A robot's forearm tube has to be joined to its first wrist joint.

- Datum: the end face of the wrist's branch, which is 76 mm across.
- Wrist: a socket of 66 mm bore, 10 mm deep. Four M3 countersunk screws come in radially, 90° apart, 4.8 mm inside the face.
- Forearm: aluminium tube, 78 mm outside, that ends 3 mm from the datum. Its last 22.5 mm are bored to 73 mm for gluing.
- A 4 mm dowel, pressed into the tube 14 mm from the datum and midway between two of the screws (45° from each), must fix the angle.
- The tube's outside stays smooth.
- Thin leads pass through the middle.
- Torque at the wrist peaks at 35 N m.
- Used outdoors. 40 a year.

Because the tube's outside must stay smooth, the joint goes inside it. A plug of 72.9 mm enters the bored end for 22 mm, with 0.05 mm of glue all round. At 35 N m of twist the glue sees only 0.2 MPa, so the length serves alignment more than strength.

A 3 mm flange of 78 mm fills the gap between wrist and tube and ends flush with the tube.

On the other side, a 65.92 mm spigot slides into the wrist. Its wall is 6 mm, thick enough to thread for the four M3 screws. The plug's wall is only 3 mm, and the bore opens to it in a short taper, which saves weight far out on the arm.

The dowel slips into a reamed 4 mm hole in the plug. The part is turned from thick 6061-T6 tube, so little metal comes out of the middle.

CAD program (OpenSCAD, mm):

```openscad
// Wrist end.

$fn = 192;

spigot = 66;
spigot_long = 10;
rim = 6;
screw_at = 4.8;
radial = 3;  // thread of the screws round the spigot
count = 4;

SLIP = 0.08;
BOND = 0.1;
FORE_TUBE = 78;
TUBE_WALL = 3;
TUBE_LAP = 22;
// turned off a drawn tube's wall where it is bonded; the dowel that clocks each of these seats
SKIM = 0.5;
TUBE_DOWEL = 4;
FORE_BORE = FORE_TUBE - 2 * (TUBE_WALL - SKIM);

eps = 0.5;

function xy(p) = [p[0], p[1]];
function toward(p, q, c) = p + c * (q - p) / norm(q - p);

// Corners [r, z] of a turned outline; a third number breaks that corner.
function chamfered(outline) = let (n = len(outline)) [
    for (i = [0 : n - 1])
        let (
            p = xy(outline[i]),
            c = outline[i][2],
            before = xy(outline[(i + n - 1) % n]),
            after = xy(outline[(i + 1) % n])
        )
        each len(outline[i]) == 3 ? [toward(p, before, c), toward(p, after, c)] : [p]
];

// A drilled hole from radius r towards the axis, at height z.
module hole(r, z, d, depth) {
    translate([r + eps, 0, z])
        rotate([0, -90, 0])
            cylinder(d = d, h = depth + eps);
}

module spigot_holes() {
    for (k = [0 : count - 1])
        rotate([0, 0, (k + 0.5) * 360 / count])
            hole(spigot / 2, -screw_at, radial, rim + 2);
}

// Across a bonded seat; the dowel is tight in the outer piece.
module dowel_hole() {
    hole(FORE_BORE / 2, 3 + TUBE_LAP / 2, TUBE_DOWEL, 7);
}

// End of the forearm's tube, in the first wrist's branch; z = 0 at the seam.
inner = (FORE_BORE - BOND) / 2;
r = (spigot - SLIP) / 2;
wrist_end_outline = [
    [r - rim, -spigot_long + 0.3, 0.5],
    [r, -spigot_long + 0.3, 0.8],
    [r, 0],
    [FORE_TUBE / 2, 0, 0.5],
    [FORE_TUBE / 2, 3],
    [inner, 3],
    [inner, 3 + TUBE_LAP, 0.8],
    [inner - 3, 3 + TUBE_LAP, 0.3],
    [inner - 3, 6],
    [r - rim, 3]
];

difference() {
    rotate_extrude()
        polygon(chamfered(wrist_end_outline));
    spigot_holes();
    dowel_hole();
}
```
